- Job: carry the motion of a servo's lever to the lever of an engine's throttle.
- The two shafts are parallel, one 34 mm above the other. Both levers are 12 mm long and must stay parallel through 80° of travel.
- Each lever ends in a 3 mm pin. Between the lever's face and the retaining clip there is 2.3 mm.
- The servo's peak torque is 0.35 N m, so the push or pull is 29 N at mid-travel and 38 N at its ends, where the lever stands at 40°.
- The joints move all the time in flight, and nobody will oil them. Play here makes the engine hunt.
- Surroundings: petrol vapour, dust, vibration at 125 Hz.

One is needed per aircraft, 40 a year.

Equal levers stay parallel only if the link is as long as the shafts are apart, so its holes are 34 mm apart.

Acetal runs dry on metal pins and does not mind petrol, so the link is its own bearing and needs no bushes. It is cut by laser from 2 mm sheet. The holes are finished by drill to 3.1 mm, because a round, smooth hole matters more than the outline. In the 2.3 mm space, 0.3 mm is left so that the clip does not pinch.

At 8 mm wide, the section beside a hole is 4.9 x 2 = 9.8 mm², which sees 4 MPa. Pushing is the harder case: a strip 8 x 2 mm and 34 mm long buckles at about 127 N, three times the peak load. A thinner sheet would soon lose that margin, since it falls with the cube of thickness.

The model, in FreeCAD:

```python
"""Throttle link."""

import FreeCAD as App
import Part
from FreeCAD import Vector


INTAKE_Z = 40
SERVO_H = 12
LINK_T = 2
LINK_L, LINK_HOLE = INTAKE_Z - SERVO_H / 2, 3.1
LINK_R = 8 / 2


def holes(shape, points, d, depth):
    return shape.cut([Part.makeCylinder(d / 2, depth, Vector(*p)) for p in points])


outline = Part.Wire([
    Part.LineSegment(Vector(0, -LINK_R, 0), Vector(LINK_L, -LINK_R, 0)).toShape(),
    Part.Arc(Vector(LINK_L, -LINK_R, 0), Vector(LINK_L + LINK_R, 0, 0), Vector(LINK_L, LINK_R, 0)).toShape(),
    Part.LineSegment(Vector(LINK_L, LINK_R, 0), Vector(0, LINK_R, 0)).toShape(),
    Part.Arc(Vector(0, LINK_R, 0), Vector(-LINK_R, 0, 0), Vector(0, -LINK_R, 0)).toShape(),
])
p = Part.Face(outline).extrude(Vector(0, 0, LINK_T))
p = holes(p, [(0, 0, 0), (LINK_L, 0, 0)], LINK_HOLE, LINK_T)

result = p
Part.show(result)
```
